The outer ring of an outrunner's bell holds 14 magnets and closes their magnetic circuit. Heights are from the motor's mounting face.

The magnets stand from 22 to 47 mm and, with their adhesive, fill out to 58 mm diameter. Each pole sends 215 microweber into the ring, half to either side, and we allow about 1.7 T. From above, an aluminium cap enters with a 57.95 mm spigot and rests on the ring's upper end at 55 mm. It is bonded there and passes on 3 N m at peak.

The bell turns at up to 8,000 rpm, so it must run true, and balancing putty needs a place below the magnets. The motor's leads pass under the ring, up to 9 mm. It is open to the weather. We make 1,600 a year.

The ring is part of the magnetic circuit, so it has to be a magnetic steel; mild steel does well. Its wall follows from the flux: 107 microweber through 2.5 × 25 mm is 1.7 T. With a 58 mm bore that gives 63 mm outside.

It runs from 16 to 55 mm, clear of the leads below and up to the cap's rim. Over the lowest 5 mm the bore opens to 60.5 mm. This pocket takes the putty, and its 1.25 mm wall holds it against the spin. The pocket ends 1 mm below the magnets, so they keep the full wall behind them.

The blank is steel tube, which saves boring out a solid bar. Bore and outside are turned in one chucking, so they run true to each other. The outside is painted against rust. A fine groove, 0.6 mm wide and 0.2 deep, runs round it near the top.

The part in CadQuery (millimetres):

```python
"""Rotor ring."""

import cadquery as cq

LEAD_IN = 0.3
CAN_D, CAN_BORE, CAN_FROM, CAN_TO, SEAM_Z, SEAM_W, SEAM_DEPTH = 63, 58, 16, 55, 52, 0.6, 0.2  # the seam's flanks slope at 45 degrees
SKIRT_BORE, SKIRT_H = 60.5, 5  # room under the magnets for the putty that balances the bell to G2.5

ring = (
    cq.Workplane("XY", origin=(0, 0, CAN_FROM))
    .circle(CAN_D / 2)
    .circle(CAN_BORE / 2)
    .extrude(CAN_TO - CAN_FROM)
    .cut(cq.Workplane("XY").circle(SKIRT_BORE / 2).extrude(CAN_FROM + SKIRT_H))
    .edges("%CIRCLE")
    .filter(lambda e: abs(e.radius() - SKIRT_BORE / 2) > 0.01 or e.Center().z < CAN_FROM + 1)
    .chamfer(LEAD_IN)
)

seam = (
    cq.Workplane("XZ")
    .polyline([
        (CAN_D / 2, SEAM_Z),
        (CAN_D / 2, SEAM_Z + SEAM_W),
        (CAN_D / 2 - SEAM_DEPTH, SEAM_Z + SEAM_W - SEAM_DEPTH),
        (CAN_D / 2 - SEAM_DEPTH, SEAM_Z + SEAM_DEPTH),
    ])
    .close()
    .revolve(360, (0, 0, 0), (0, 1, 0))
)

result = ring.cut(seam)
```
